This is the button that a thumb presses to fire a lancing pen. It slides 7.5 mm in a collar bored 6.0 mm and 8.5 mm long; the collar's front face is the datum. At rest the button must be stopped against that face from inside, and at full press at least 5 mm should still stand out behind the collar. It pushes a plastic sleeve whose flange, 7.3 mm across, has its rear face 4 mm ahead of the datum. A spigot on the sleeve, 5.8 mm across and 2.8 mm long, reaches back from there. A 2.4 mm stem with a 4 mm E-clip ends 0.4 mm behind the datum and moves up to 5 mm further back relative to the button. For service, all these parts come out through an M8 × 0.5 thread. The thumb may push with 80 N. Gold-coloured, wiped with alcohol, 100,000 yearly.

The button is a turned brass cup, polished and gold plated, with a flange at its inner end.

The flange is 7.3 mm across, so it catches behind the 6.0 mm collar bore yet passes the M8 × 0.5 thread, whose crests leave about 7.46 mm. It is 4 mm long, which fills the distance between sleeve and collar. The body is 5.9 mm, with 0.1 mm of play. It stands 13 mm out of the collar at rest and 5.5 mm when fully pressed.

A cup 6 mm across and 3 mm deep takes the sleeve's spigot with 0.2 mm to spare at its end, so the thumb's force goes into the flange and not the spigot. Beyond it a 5 mm bore gives the stem and its clip room to run back, and leaves 1 mm at the closed end. The wall is 0.45 mm: 80 N / 7.7 mm² = 10 MPa. A 1.2 mm radius rounds the end for the thumb.

CAD program (CadQuery, mm):

```python
"""The button, along +X from its inner end to the thumb's end. At rest the collar's front face is at x = 4."""

import cadquery as cq

LENGTH = 130
BARREL_L = 79
TIP_L = 31
RING_L = 3
BAND_L = 1.5
PLUNGER_D = 5.9
PLUNGER_R = 1.2
CLIP_T = 0.5
COLLAR_SHANK_L = 6.5
ACTION_D = 7.3
CUP_L, CUP_BORE, CUP_DEPTH, PLUNGER_BORE, PLUNGER_END = 4, 6, 3, 5, 1
BARREL_X = TIP_L + RING_L + BAND_L
EYE_X = BARREL_X + BARREL_L + CLIP_T
COLLAR_X = EYE_X - COLLAR_SHANK_L
PLUNGER_X = COLLAR_X - CUP_L
PLUNGER_L = LENGTH - PLUNGER_X

plunger = (
    cq.Workplane("YZ")
    .circle(PLUNGER_D / 2)
    .extrude(PLUNGER_L)
    .faces(">X")
    .edges()
    .fillet(PLUNGER_R)
    .union(cq.Workplane("YZ").circle(ACTION_D / 2).extrude(CUP_L))
)

# seat for the sleeve's spigot, and room for the stem and its clip
seat = cq.Workplane("YZ").circle(CUP_BORE / 2).extrude(CUP_DEPTH)
bore = cq.Workplane("YZ").circle(PLUNGER_BORE / 2).extrude(PLUNGER_L - PLUNGER_END)

result = plunger.cut(seat).cut(bore)
```
